- Links a toothed rack inside a closed tower to the plate carrier outside it. Sizes are from the axis of the carrier's guide bar.
- Guide bar: ground steel, 8 mm, level. The part slides on it without oil.
- Rack: 8 mm wide, middle 30 mm to the left, top face 3 mm below the axis. It pulls with up to 29 N along a line 14 mm below the axis; its own guide keeps it upright.
- Tower wall: about 20 to 23 mm to the left, with a slot 8 mm high, centred on the axis.
- Carrier: its notch, 28.1 mm long, spans from 4 mm below to 9 mm above the axis and ends 11.5 mm to the right. The carrier is lifted off and set back by hand.
- Two 6 mm posts under the bar, 172 mm apart, end a stroke of 138 mm. Collars round them reach to 7.5 mm below the axis.
- Ethanol and spilt buffer. 1,000 a year.

The pull acts well off the bar, so the part must not jam, and it must run dry. Acetal does that on ground steel. The length is 172 - 6 - 138 = 28 mm, which also fills the carrier's notch with 0.1 mm of play. The pull lies 33 mm from the axis (30 sideways, 14 down), so the part jams only above a friction of 28 / (2 x 33) = 0.42.

The profile is the same along the whole length, so its outline is milled from one end. A body of 16 x 14 mm surrounds an 8.06 mm bore and clears the posts' collars by 0.5 mm. A tongue 6 mm thick passes the wall slot with 1 mm above and below, lies on the rack and takes two screws. At its root 29 N x 22 mm gives 640 N mm, or 0.8 MPa over the 28 mm length. The root corners have a 3.1 mm radius, which a 6 mm cutter can leave.

Both upper ends are bevelled by 2 mm, so a carrier set down slightly off still finds its place.

The part in FreeCAD (millimetres):

```python
"""Driver. About the guide bar's axis."""

import FreeCAD as App
import Part
from FreeCAD import Vector

Z = Vector(0, 0, 1)
M3 = 3.4
WEB_X = 103
RACK_X = WEB_X + 10
RACK_W = 8
BAR_X = 143
BAR_D = 8
DRIVER_L = 28
DRIVER_H = 14
DRIVER_T = 6
DRIVER_LEAD = 2


def rods(d, starts, way, length):
    return [Part.makeCylinder(d / 2, length, start, way) for start in starts]


driver = Part.makeBox(16, DRIVER_L, DRIVER_H, Vector(-8, -DRIVER_L / 2, -DRIVER_H / 2))
driver = driver.makeFillet(0.8, [e for e in driver.Edges if abs(e.Length - DRIVER_L) < 0.01])
tab = Part.makeBox(
    BAR_X - RACK_X, DRIVER_L, DRIVER_T,
    Vector(RACK_X - BAR_X - RACK_W / 2, -DRIVER_L / 2, -DRIVER_T / 2),
)
driver = driver.fuse(tab).removeSplitter()
inner = [
    e for e in driver.Edges
    if abs(e.Length - DRIVER_L) < 0.01
    and abs(e.CenterOfMass.x + 8) < 0.01
    and abs(e.CenterOfMass.z) < 3.1
]
driver = driver.makeFillet(3.1, inner)
driver = driver.cut(
    Part.makeCylinder(BAR_D / 2 + 0.03, DRIVER_L + 2, Vector(0, -DRIVER_L / 2 - 1, 0), Vector(0, 1, 0))
)

for end in (-1, 1):  # lead-ins for the carrier's notch
    corner = Part.makePolygon([
        Vector(-9, end * (DRIVER_L / 2 + 1), DRIVER_H / 2 - DRIVER_LEAD - 1),
        Vector(-9, end * (DRIVER_L / 2 + 1), DRIVER_H / 2 + 1),
        Vector(-9, end * (DRIVER_L / 2 - DRIVER_LEAD - 1), DRIVER_H / 2 + 1),
        Vector(-9, end * (DRIVER_L / 2 + 1), DRIVER_H / 2 - DRIVER_LEAD - 1),
    ])
    driver = driver.cut(Part.Face(corner).extrude(Vector(18, 0, 0)))

driver = driver.cut(rods(M3, [Vector(RACK_X - BAR_X, y, -5) for y in (-5, 5)], Z, 10))

result = driver.removeSplitter()
Part.show(result)
```
